- Fork that holds a drone's camera: it rolls ±47°, and the camera tilts in it from 130° down to 63° up.
- Datum: where roll axis (y, aft) and tilt axis (x, left) cross.
- Roll motor: face at y +18.4, spigot 7 × 1 mm with a flat 2.8 from the axis, bore 2.4. A harness comes through it and goes on to the tilt motor and, through that motor's 2.4 bore, to the camera.
- Tilt motor: 14.4 across, back face at x +14.7, two M1.6 × 3 screws at z ±4.
- Right side: the camera's bearing takes a 3 mm headed pin from outside x −14.7. Round it the camera has a boss 11 across, face at x −14.3, with a track for an end stop: open outward from radius 4.0, floor at x −13.0. With the camera level, the track runs from 75° above straight aft, down through aft and on to 142° past it.
- The camera sweeps a radius of 14.4.
- Overhead: a hub 14.4 across at y +14.1, bevelled at 45° below z +18.1 to 11.3 across at its underside, z +16.5.
- Load: 9 g camera, 5 N·mm peak.
- 500,000 a year.

The loads are tiny, but the tilt motor corrects through this fork, so it must be stiff for its weight: glass-filled polyamide, moulded.

Both arms are 3.3 mm thick and hollowed from outside to a 1 mm web. The left pocket takes the screw heads and the harness, the right one the pin's head, and each has a ledge for a thin cover. The left arm ends 14.4 mm high, round the motor; the right one only needs 10.4 mm round its pin.

The bridge is 2.2 mm thick, so its front face lies 16.2 mm behind the tilt axis and clears the sweeping camera by 1.8 mm. Its corners are cut back to pass the hub overhead when rolled.

A lug 1.5 mm proud inside the right arm, between radii 4.3 and 6, is the tilt stop. At 5 N·mm it takes about 1 N. The arms' inner faces stay flat near the axis, where motor and pin need them square, and are drafted beyond.

The model, in build123d:

```python
"""Yoke. x: left, y: aft, z: up. The brief's datum, where the roll and tilt axes cross, lies at (0, -72.6, 36.5)."""

import math
from functools import cache
from build123d import *

CLEAR = 1.9
SEAT = 1.0
BEARING = (3, 6, 2)
TILT_Y = -72.6
LENS_Z = 36.5
PIVOT_END = 10.4
GIMBAL_D, STATOR_LENGTH, ROTOR_LENGTH, AIR_GAP, GIMBAL_PCD = 14.4, 2.5, 2.6, 0.3, 8
GIMBAL_LENGTH = STATOR_LENGTH + AIR_GAP + ROTOR_LENGTH
SPIGOT_D, SPIGOT_FLAT, SPIGOT_LENGTH, GIMBAL_BORE = 7, 2.8, 1, 2.4
ROLL_BACK = -48.8
YOKE_IN = 14.7
YOKE_OUT = 18
YOKE_BACK, YOKE_BRIDGE, YOKE_CORNER = ROLL_BACK - GIMBAL_LENGTH, 2.2, -63
CUT = Mode.SUBTRACT


def tan(degrees):
    return math.tan(math.radians(degrees))


def both(*points):
    """Each point and its mirror image on the right side."""
    return [(side * p[0], *p[1:]) for p in points for side in (1, -1)]


def symmetric(half):
    return [*half, *[(-x, y) for x, y in reversed(half) if x]]


def outline(points, radius=0, inset=0, plane=Plane.XY):
    """A face through points, with round corners."""
    turn = sum(a[0] * b[1] - b[0] * a[1] for a, b in zip(points, [*points[1:], points[0]]))
    with BuildSketch(plane) as sketch:
        Polygon(*(points if turn > 0 else points[::-1]), align=None)
        if inset:
            offset(amount=-inset, kind=Kind.INTERSECTION)
        if radius:
            fillet(sketch.vertices(), radius)
    return sketch.sketch.face()


def level(z):
    return Plane.XY.offset(z)


def block(x0, x1, y0, y1, z0, z1):
    return Solid.make_box(abs(x1 - x0), abs(y1 - y0), abs(z1 - z0), Plane((min(x0, x1), min(y0, y1), min(z0, z1))))


def rod(plane, d, start, end):
    return Solid.make_cylinder(d / 2, end - start, plane.offset(start))


ROLL = Plane((0, ROLL_BACK, LENS_Z), x_dir=(1, 0, 0), z_dir=(0, -1, 0))
TILT = Plane((YOKE_IN, TILT_Y, LENS_Z), x_dir=(0, 0, 1), z_dir=(-1, 0, 0))
PIVOT = Plane((-YOKE_IN, TILT_Y, LENS_Z), x_dir=(0, 0, 1), z_dir=(1, 0, 0))
STOP_RADII = (4.3, 6)
STOP_HALF = 12
STOP_PROUD = 1.5


def stator_screws(motor=Plane.XY):
    return [Location(motor) * Pos(x, 0, 0) for x, in both((GIMBAL_PCD / 2,))]


def stator_holes(motor):
    return [rod(motor, GIMBAL_BORE + 1, -SEAT - 1, 0.5), *[place * rod(Plane.XY, CLEAR - 0.1, -SEAT - 1, 0.5) for place in stator_screws(motor)]]


def spigot(motor=Plane.XY, play=0.0, length=SPIGOT_LENGTH):
    """The rotor's pilot, with a flat that clocks the yoke."""
    bar = rod(Plane.XY, SPIGOT_D + play, GIMBAL_LENGTH - 0.5, GIMBAL_LENGTH + length)
    return Location(motor) * (bar - block(SPIGOT_FLAT + play / 2, 9, -9, 9, 0, 20))


def arm_profile(side, plane, length, inset=0.0):
    """Side view of a yoke arm, x aft from the tilt axis: round at the motor or the pivot, and widening to the bridge."""
    radius = (GIMBAL_D if side > 0 else PIVOT_END) / 2
    slope = math.atan2(GIMBAL_D / 2 + 0.3 - radius, YOKE_BACK - TILT_Y - YOKE_BRIDGE * (side < 0))
    x, y = (inset - radius) * math.sin(slope), (radius - inset) * math.cos(slope)
    with BuildSketch(plane) as profile:
        with BuildLine():
            ThreePointArc((x, y), (inset - radius, 0), (x, -y))
            Polyline((x, y), *[(length, way * (y + (length - x) * math.tan(slope))) for way in (1, -1)], (x, -y))
        make_face()
    return profile.sketch.face()


def arm_recess(side, play=0.0):
    """Outline of the room under a yoke arm's cover: screws and harness lie in the left one, the pin's head in the right."""
    plane = Plane((side * YOKE_OUT, TILT_Y, LENS_Z), x_dir=(0, 1, 0), z_dir=(side, 0, 0))
    return arm_profile(side, plane, YOKE_CORNER - TILT_Y - 0.8 - play, 0.85 + play)


def arm_pockets(side):
    """Cover seat, room and holes of one arm."""
    face, inward = arm_recess(side), Vector(-side, 0, 0)
    harness = block(side * (YOKE_IN - 3), side * YOKE_OUT, YOKE_CORNER - 2.9, YOKE_CORNER - 0.9, LENS_Z - 1.5, LENS_Z + 1.5)
    holes = [*stator_holes(TILT), harness] if side > 0 else [rod(PIVOT, BEARING[0] + 0.1, -3, 1)]
    return [Solid.extrude(face, inward * 0.85), Solid.extrude(arm_recess(side, 0.6), inward * (YOKE_OUT - YOKE_IN - SEAT)), *holes]


def yoke_gap(z, grow):
    half = [(7.8, YOKE_BACK - YOKE_BRIDGE), (YOKE_IN, YOKE_CORNER - 0.4), (YOKE_IN, -90)]
    return outline(symmetric(half), inset=-grow, plane=level(LENS_Z + z))


def tilt_stop():
    """A lug inside the right arm, behind the pivot."""
    corners = [(way * r * tan(STOP_HALF), -r) for r, way in zip((*STOP_RADII, *STOP_RADII[::-1]), (1, 1, -1, -1))]
    return Solid.extrude(outline(corners, plane=PIVOT.offset(-0.3)), PIVOT.z_dir * (STOP_PROUD + 0.3))


@cache
def make_yoke():
    """Turns on the roll motor and carries the camera between its arms. Their inner faces are flat in the middle."""
    with BuildPart() as yoke:
        extrude(outline(symmetric([(9, YOKE_BACK), (YOKE_OUT, YOKE_CORNER), (YOKE_OUT, -85)]), plane=level(LENS_Z - 12)), 24)
        for side, reach in ((1, 60), (-1, 29)):
            plane = Plane((-30, TILT_Y, LENS_Z), x_dir=(0, 1, 0), z_dir=(1, 0, 0))
            add(block(-30, reach - 30, -90, -40, 20, 50) - Solid.extrude(arm_profile(side, plane, 25), (reach, 0, 0)), mode=CUT)
        fillet([e for f in yoke.faces().filter_by(Axis.X) for e in f.edges() if e.center().Y < YOKE_CORNER - 1], 0.45)
        add(rod(ROLL, 17.8, GIMBAL_LENGTH, GIMBAL_LENGTH + YOKE_BRIDGE).moved(Pos(0, 0, 0.6)) - block(-12, 12, -70, -40, 20, LENS_Z + 4))
        loft([yoke_gap(z, max(0, abs(z) - 2.5) * tan(0.8)) for z in (-13, -2.5, 2.5, 13)], ruled=True, mode=CUT)
        add(tilt_stop())
        add([spigot(ROLL, 0.08, SPIGOT_LENGTH + 0.05), rod(ROLL, 3.4, 0, 9), *arm_pockets(1), *arm_pockets(-1)], mode=CUT)
    return yoke.part


result = make_yoke()
```
